- Two of these, one at each side, carry a motorised slide and a panel that leans back 25 degrees.
- Datum: the rear foot hole, on the deck's top. Distances are forward / up, in mm.
- Deck: 6.6 mm holes at 0 and 35 forward. Its front edge is at 55.
- Beam between them: two M5 threads in each end, at 67.7 / 49.5 and 78.7 / 25.9.
- Panel: rests on the front edge, with screws (M4) at 101.0 / 130.1 and 47.7 / 244.3.
- One side holds a NEMA 17 motor (22 mm pilot, holes 31 mm apart, square to the panel) at 54.0 / 71.8. The other holds an M5 x 0.5 sensor at 80.5 / 74.2.
- Load: 25 N of weight each; up to 180 N sideways from the motor's screw.
- 120 a year.

Feet, beam, motor and panel all meet this plate in one side view, so its outline can carry every position. A laser cuts it from 10 mm aluminium 6061-T6; the holes follow in a jig.

The thickness comes from the threads in its edges. M6 in the foot leaves 2 mm of metal on each side, and M4 in the leaning front edge leaves 3 mm. Stress is no concern: 180 N acts about 39 mm from the beam, which gives well under 10 MPa.

The foot is 65 mm long and stays behind the deck's front edge. From there the plate reaches forward over that edge to the beam, then up along the panel's slope to 257 mm. Its front edge is cut at the panel's 25 degrees, so the panel needs no brackets.

Each plate has both the motor's holes and the sensor's thread. One drawing then serves both sides.

The part in CadQuery (millimetres):

```python
"""Selector cheek."""

from math import cos, radians, sin, tan
import cadquery as cq

SIDES = (1, -1)
LEAN = 25
FACE = cq.Plane((0, -290, 778), (1, 0, 0), (0, -cos(radians(LEAN)), sin(radians(LEAN))))  # x across, y up the face, z out of it
DECK_Z = 740
DECK_T = 8
DECK_TOP = DECK_Z + DECK_T
PORT_DEPTH = 15
PORT_T = 5
PORT_GAP = 0.8
BACKING_U = (101, 262)
BACKING_DEPTH = PORT_DEPTH + PORT_T + PORT_GAP
BACKING_T = 4
BACKING_SCREW_U = (122, 248)
CARRIAGE_DEPTH = 63
CARRIAGE_T = 8
MGN12 = dict(w=12, h=8, pitch=25, block=(35, 27), high=13, holes=(15, 20), thread=3.5, floor=3.5, length=220)
BEAM_U = 50
BEAM_T = 10
BEAM_SCREW_U = 13
BEAM_DEPTH = CARRIAGE_DEPTH + CARRIAGE_T + MGN12["high"]
CHEEK_T = 10
CHEEK_FEET = (-150, -115)
ACROSS_SCREW = (89, 92)
HOME_AT = (80, 67)
NEMA17_HOLES = 31
NEMA17_PILOT = 22
PITCH = {3: 0.5, 4: 0.7, 5: 0.8, 6: 1, 8: 1.25, 10: 1.5, 12: 1.75}
CLEARANCE = {3: 3.4, 4: 4.5, 5: 5.5, 6: 6.6, 8: 9, 10: 11}


def corners_of(width, height, x=0, y=0):
    return [(x + i * width / 2, y + j * height / 2) for i in SIDES for j in SIDES]


def tapped(part, plane, points, size, depth):
    """Blind threads, drilled three pitches deeper."""
    pitch = PITCH[size]
    for diameter, deep in ((size, depth), (round(size - pitch, 1), depth + 3 * pitch)):
        part = part.cut(cq.Workplane(plane).pushPoints(points).circle(diameter / 2).extrude(-deep))
    return part


def outline(corners):
    """A closed profile through corners (x, y, radius), the first of them sharp."""
    profile = cq.Workplane("XY").moveTo(*corners[0][:2])
    for j, (x, y, radius) in enumerate(corners[1:], 1):
        if not radius:
            profile = profile.lineTo(x, y)
            continue
        here = cq.Vector(x, y)
        a, b = ((cq.Vector(*corners[k % len(corners)][:2]) - here).normalized() for k in (j - 1, j + 1))
        half = a.getAngle(b) / 2
        start = here + a * (radius / tan(half))
        middle = here + (a + b).normalized() * (radius / sin(half) - radius)
        end = here + b * (radius / tan(half))
        profile = profile.lineTo(start.x, start.y).threePointArc((middle.x, middle.y), (end.x, end.y))
    return profile.close()


def side_view(u, depth):
    """y and z of a point in the face's frame."""
    point = FACE.toWorldCoords((0, u, -depth))
    return point.y, point.z


BEAM_FIXINGS = [side_view(BEAM_U + way * BEAM_SCREW_U, BEAM_DEPTH + BEAM_T / 2) for way in SIDES]
ACROSS_MOTOR_SCREWS = [side_view(*at) for at in corners_of(NEMA17_HOLES, NEMA17_HOLES, *ACROSS_SCREW)]


def make_selector_cheek():
    """A side view with forward along -x and y up; the datum, the rear foot hole on the deck's top, lies at x = -115, y = 748.
    Either cheek can take the NEMA 17 motor or the home sensor."""
    front = BACKING_DEPTH + BACKING_T
    edge = [(-165, DECK_TOP), (-100, DECK_TOP), side_view(BACKING_U[1], front + 22), side_view(BACKING_U[1], front), side_view(BACKING_U[0], front), side_view(24, 68), side_view(24, 98)]
    cheek = outline([(*point, radius) for point, radius in zip(edge, (0, 0, 5, 2, 2, 5, 5))]).extrude(CHEEK_T)

    for points, diameter in ((BEAM_FIXINGS, CLEARANCE[5]), (ACROSS_MOTOR_SCREWS, CLEARANCE[3]), ([side_view(*ACROSS_SCREW)], NEMA17_PILOT + 0.3), ([side_view(*HOME_AT)], 5)):
        cheek = cheek.cut(cq.Workplane("XY").pushPoints(points).circle(diameter / 2).extrude(CHEEK_T))

    foot = cq.Plane((0, DECK_TOP, CHEEK_T / 2), (1, 0, 0), (0, -1, 0))
    cheek = tapped(cheek, foot, [(x, 0) for x in CHEEK_FEET], 6, 15)
    front_edge = cq.Plane((*side_view(0, front), CHEEK_T / 2), (FACE.yDir.y, FACE.yDir.z, 0), (FACE.zDir.y, FACE.zDir.z, 0))
    return tapped(cheek, front_edge, [(u, 0) for u in BACKING_SCREW_U], 4, 10)


result = make_selector_cheek()
```
